Inside a prosthetic hand, a circuit board lies over four small motor units. Please design what goes between them: it keeps the units down in their cradle and the board off them.

Datum: centre of the wrist face, X to the fingers, Y to the thumb, Z up. The units are 15 mm wide and their tops lie at Z 12, from X 20 to 47. At their tails, at X 17, they are side by side at a 15.5 mm pitch about Y 1.5. From there they fan out: at X 47 their middles lie at Y 26.3, 9.3, -8.3 and -26. The board's underside is at Z 14.5.

The cradle has five posts of 5.4 mm diameter, tops at Z 12, at X/Y 15.5/17, 15.5/-14, 59.5/1.5, 59.5/19 and 59.5/-16. The first three have pilots for 2.2 mm screws, which come down through the board. A wiring harness rises to the board between the two rear posts and needs a way 14 mm wide, as far as X 23.

The units' tails are held by a loose pin, which lets them rise by 0.5 mm. When a unit pulls with its full 50 N, its tail tips up against this part with about 5 N. Otherwise only knocks reach it. The motors may warm to 50 °C. Five a year.

There are 2.5 mm between motors and board, and the part has to fill them without touching the board's solder side. A plate 1.2 mm thick lies on the motor units, and five 5.4 mm bosses rise from it to the board, leaving 1.3 mm of air.

The bosses stand exactly over the cradle's posts, so the screws clamp board, plate and posts in one column and don't bend the plate. Three of them have 2.5 mm holes for the screws. On the outer two at the front the board only rests.

The plate is 51 × 50 mm with 5 mm corners, wide enough to bear on all four units. Their tails press up on it close to the rear posts; should it give there, the pin stops them after 0.5 mm. A notch 14 mm wide at the rear lets the harness up. Three slots of 24 × 6 mm lie over the gaps between the units.

PETG keeps its shape beside motors at 50 °C. It prints flat, solid and without support.

CAD program (build123d, mm):

```python
"""Board tray. Holds the actuators down and the board clear of them"""

from build123d import *

CASE_Z = (-6.5, 15)
BANK_AT = (17, 1.5, -3)
BANK_PITCH = 15.5
TRAY_T = 1.2
TRAY_W = 50
TRAY_POSTS = ((15.5, BANK_PITCH), (59.5, 17.5))
BOARD_T = 1.6
BOARD_HOLE = 2.5
HAND_BOARD_AT = (40.5, 1.5, 14.5)
HAND_NOTCH = (11, 14)
UP = (Align.CENTER, Align.CENTER, Align.MIN)


def sunk(places, depth):
    return [place * Pos(0, 0, -depth) for place in places]


TRAY_Z = BANK_AT[2] + CASE_Z[1]
POSTS = [Pos(x, BANK_AT[1] + side * y) for (x, y), sides in zip(TRAY_POSTS, ((1, -1), (0, 1, -1))) for side in sides]
TRAY_SCREWS = sunk(POSTS[:3], -HAND_BOARD_AT[2] - BOARD_T)  # on the outer front posts the board only rests: flat cables pass over them


def bore(places, d, top, bottom, mode=Mode.SUBTRACT):
    """A round hole, or with Mode.ADD a boss, between two heights of each place."""
    with Locations(*sunk(places, -bottom)):
        Cylinder(d / 2, top - bottom, align=UP, mode=mode)


(rear, _), (front, _) = TRAY_POSTS
with BuildPart() as tray:
    with BuildSketch(Plane.XY.offset(TRAY_Z)):
        with Locations(((rear + front) / 2, BANK_AT[1])):
            RectangleRounded(front - rear + 7, TRAY_W, 5)
        with Locations((rear, BANK_AT[1])):
            RectangleRounded(15, HAND_NOTCH[1], 2, mode=Mode.SUBTRACT)
        with Locations(*[(HAND_BOARD_AT[0], BANK_AT[1] + k * BANK_PITCH) for k in (-1, 0, 1)]):
            SlotOverall(24, 6, mode=Mode.SUBTRACT)
    extrude(amount=TRAY_T)
    bore(POSTS, 5.4, HAND_BOARD_AT[2], TRAY_Z, Mode.ADD)
    bore(TRAY_SCREWS, BOARD_HOLE, 0, -5)

result = tray.part
```
